Under the front of a pool cleaner, a row of four rollers keeps the suction from leaking forward. Each rolls on the pool floor and can rise alone over gravel, because it turns on a crank hidden inside it.

1. The crank's bearing disc is 33 mm across and 20 mm wide, centred in the roller's length.
2. The crank's sleeve runs the roller's full length, off centre. It reaches 16.1 mm from the roller's axis.
3. The roller's axis runs 25 mm above the floor.
4. The row has a pitch of 54.5 mm, between walls 218 mm apart.
5. It must sink by its own weight, and turn with grit about and no grease.
6. It must also turn freely when slightly out of round.
7. 120,000 a year.

It must sink, which rules out polyolefins and foams. Acetal is 1.4 times as dense as water and runs on a plastic disc without grease.

The axis height sets the diameter at 50 mm. A length of 53.7 leaves 0.8 between neighbours at a pitch of 54.5, so the fence has almost no gaps and the rollers still move past one another.

The crank's sleeve needs the inside free, so there is no axle. One web at mid-length carries a short hub, bored 33.6 mm for the 33 mm disc. The 0.6 mm of play lets grit wash out and forgives some ovality. The hub is as wide as the disc.

With the web in the middle, the mould parts there, and both halves draw off the ends. The wall tapers from 2.5 mm at the web to about 2 at the ends, and the outer edges are rounded.

The model, in OpenSCAD:

```openscad
// Roller.

$fn = 180;

DRAFT = 0.6;
LEAD = 0.5;  // lead-in chamfers
SEGMENT_L = 53.7;
ROLLER_R = 25;
CARRIER_R = 16.5;
CARRIER_HALF = 10;
ROLLER_PLAY = 0.6;
ARC_STEPS = 12;  // facets per fillet

function unit(v) = v / norm(v);

// Points of the arc that rounds a corner between its two neighbours.
function fillet(before, point, after, radius) =
    let (
        into = unit(point - before),
        out = unit(after - point),
        turn = atan2(into.x * out.y - into.y * out.x, into * out),
        centre = point + unit(out - into) * radius / cos(turn / 2),
        start = point - into * radius * tan(abs(turn) / 2) - centre,
        from = atan2(start.y, start.x)
    )
    [for (i = [0:ARC_STEPS])
        let (a = from + turn * i / ARC_STEPS)
        centre + radius * [cos(a), sin(a)]];

// A sketch through corners [u, v] or [u, v, fillet radius].
module outline(corners) {
    n = len(corners);
    points = [for (c = corners) [c.x, c.y]];
    polygon([
        for (i = [0:n - 1])
            each is_undef(corners[i][2])
                ? [points[i]]
                : fillet(points[(i + n - 1) % n], points[i], points[(i + 1) % n], corners[i][2])
    ]);
}

// A drum with one web; the short hub inside it runs on the carrier.
module roller() {
    half = SEGMENT_L / 2;
    bore_r = CARRIER_R + ROLLER_PLAY / 2;
    lean = half * tan(DRAFT);
    hub = [
        [bore_r, 0],
        [bore_r + 0.1, CARRIER_HALF - LEAD],
        [bore_r + LEAD, CARRIER_HALF],
        [bore_r + 2, CARRIER_HALF]
    ];
    one_end = [
        each hub,
        [bore_r + 2.2, 1.1, 1],
        [ROLLER_R - 2.5, 1.1, 1],
        [ROLLER_R - 2.5 + lean, half],
        [ROLLER_R - lean, half, 0.7],
        [ROLLER_R, 0]
    ];
    other_end = [
        for (i = [len(one_end) - 2:-1:1])
            [one_end[i].x, -one_end[i].y, one_end[i][2]]
    ];
    rotate_extrude()
        outline(concat(one_end, other_end));
}

roller();
```
